Two steel arms, 10 mm thick with 20.3 mm holes, swing together through 81° to press a seat's backrest against a gripper, and they need a common pivot that keeps their inner faces 234 mm apart and square to it. Outside each arm, from 127 to 158 mm either side of the middle, sits a flange bearing with a 20 mm bore and a grub screw, and nothing may stand out beyond it. An air cylinder pushes the arms' tails with 1,178 N on a lever of up to 123 mm, and if only one arm meets the seat, half of that torque crosses to the other; the unit works indoors, once for each seat, and 20 a year are needed.

Half of 1,178 N x 123 mm is 72 N m, the most that has to cross from arm to arm. A middle part 28 mm in diameter carries it at 17 MPa, so plain S235 is strong enough, and it welds well to the arms.

The shaft is turned with a 20 mm journal at each end. The shoulders, 117 mm either side of the middle, set the arms at their 234 mm spacing, and each arm lies flat against a 4 mm step while it is welded. No jig has to hold that distance.

The journals are 19.98 mm, so the bearings slide on and their grub screws fix them. Each is 41 mm long: 10 mm for the arm and 31 mm for the bearing, ending flush with it at 158 mm. As the arms stand right beside the bearings, the journals hardly bend. The ends are bevelled to lead the arms and bearings on.

The model, in CadQuery:

```python
"""Clamp shaft."""

import cadquery as cq

UPRIGHT_Y = 160
CLAMP_ARM_Y = 117

SHAFT_END = UPRIGHT_Y - 2
CLAMP_SHAFT = [(r, s * z) for s in (-1, 1) for r, z in [(0, SHAFT_END), (9, SHAFT_END), (9.99, SHAFT_END - 1), (9.99, CLAMP_ARM_Y), (14, CLAMP_ARM_Y)][::-s]]

result = cq.Workplane("XZ").polyline(CLAMP_SHAFT).close().revolve(360, (0, 0), (0, 1))
```
